In an oil diffusion pump the lowest ring jet turns rising oil vapour, at up to 240 °C, down and outward through a ring gap of about 3 mm; this part is that gap's inner wall, and it also closes the vapour barrel below and carries the next stage. Measured down from its top face, the barrel's upper edge is at 61 mm and the barrel is 182.6 mm across, while the next stage stands on the top face, reaches 8 mm down over this part with a collar bored 118.6 mm, and then flares to 168 mm inside at 33 mm. Vapour for the upper stages must pass through the middle round a 50.8 mm tube, the part must lift out between two blocks 188 mm apart, the load is the light stages above and a nut run down finger tight on them, and the yearly need is 300.

One thin round shell can do all three jobs, so I spin it from 1 mm 304 sheet. At 300 a year a chuck is enough, and pressing dies would not pay. The chuck's corners are rounded to 3 mm.

The top has a 100 mm opening and a flat rim for the next stage. The neck is 118 mm across, which leaves the collar 0.3 mm a side. Thirty-six 8 mm holes are drilled in the neck after spinning, in an indexing jig. They are centred 14.5 mm down, so they start below the collar, and about 2 mm of metal stays between them. Together they open 1,810 mm², more than the throat's 1,300 mm², so the throat controls the flow.

Below the holes the wall turns out to a shoulder, which stands 2.8 mm from the flare above. From there a cone runs down to a skirt bored 182.8 mm that laps 7 mm over the barrel for welding. At 184.8 mm across, it passes the blocks.

The part in FreeCAD (millimetres):

```python
"""Lower jet, top up; z = 0 is the underside of its top rim, 1 mm below the top face."""

import math

import FreeCAD as App
import Part
from FreeCAD import Vector

GAP = 0.1  # a side, where pieces are welded or brazed
EDGE = 0.5  # height of the skirt's upper corner above the barrel's edge
SHEET = 1
SEAM_Z = 42
BOILER_T = 8
FIN_R = 90
FLOOR_Z = SEAM_Z + BOILER_T
LOWER_Z = 282
LOWER_NECK = 58
SHOULDER = 14
RIM = 8
LOWER_HOLES = 36
JET_HOLE = 8
JET_HOLE_Z = -13.5
SPIN_R = 3
NEST = 0.3
BASE_R, BASE_H, BASE_LAP = FIN_R + NEST + SHEET, 172, 7  # the rolled barrel


def nozzle(opening, neck, shoulder=SHOULDER):
    """Top of a jet: seat, pierced neck, and the shoulder that is the inner wall of the throat."""
    return [(opening, 0), (neck, 0), (neck, -20), (neck + shoulder, -25)]


BASE_TOP = FLOOR_Z + BASE_H - LOWER_Z
LOWER_JET = [*nozzle(LOWER_NECK - RIM, LOWER_NECK), (BASE_R + GAP, BASE_TOP + EDGE), (BASE_R + GAP, BASE_TOP - BASE_LAP)]


def radial(angle, r, z):
    """A place round the pump's axis, with its z outward and its y up."""
    turn = App.Placement(Vector(0, 0, 0), App.Rotation(Vector(0, 0, 1), angle + 90))
    return turn * App.Placement(Vector(0, -r, z), App.Rotation(Vector(1, 0, 0), 90))


def ring_of(count, r, z, start=0):
    return [radial(start + 360 * k / count, r, z) for k in range(count)]


def vapour_holes(count, neck):
    return ring_of(count, neck + SHEET, JET_HOLE_Z)


def left(d):
    """Unit normal to the left of a direction in the XZ plane."""
    return Vector(-d.z, 0, d.x).normalize()


def spun(profile, t=SHEET):
    """Section of a spinning, from its inside profile."""
    corners = [Vector(x, 0, z) for x, z in profile]
    ways = [(q - p).normalize() for p, q in zip(corners, corners[1:])]

    # points along the inside, each with its normal: the ends, and three for each bend
    stations = [(corners[0], left(ways[0]))]
    for p, a, b in zip(corners[1:-1], ways, ways[1:]):
        half = a.getAngle(b) / 2
        setback = SPIN_R * math.tan(half)
        middle = p + (b - a).normalize() * (SPIN_R / math.cos(half) - SPIN_R)
        stations += [(p - a * setback, left(a)), (middle, left(a + b)), (p + b * setback, left(b))]
    stations.append((corners[-1], left(ways[-1])))

    # out along the inside, back along the outside
    inside = [p for p, n in stations]
    outside = [p + n * t for p, n in reversed(stations)]
    edges = []
    for pts, following in ((inside, outside[0]), (outside, inside[0])):
        for i in range(1, len(pts) - 1, 3):
            edges.append(Part.LineSegment(pts[i - 1], pts[i]).toShape())
            edges.append(Part.Arc(pts[i], pts[i + 1], pts[i + 2]).toShape())
        edges.append(Part.LineSegment(pts[-2], pts[-1]).toShape())
        edges.append(Part.LineSegment(pts[-1], following).toShape())
    return Part.Face(Part.Wire(edges))


profile = LOWER_JET
holes = vapour_holes(LOWER_HOLES, LOWER_NECK)
t = SHEET

part = spun(profile, t).revolve(Vector(0, 0, 0), Vector(0, 0, 1), 360)
drill = Part.makeCylinder(JET_HOLE / 2, 3 * t, Vector(0, 0, -2 * t))
part = part.cut([drill.transformed(hole.toMatrix()) for hole in holes])

result = part
Part.show(result)
```
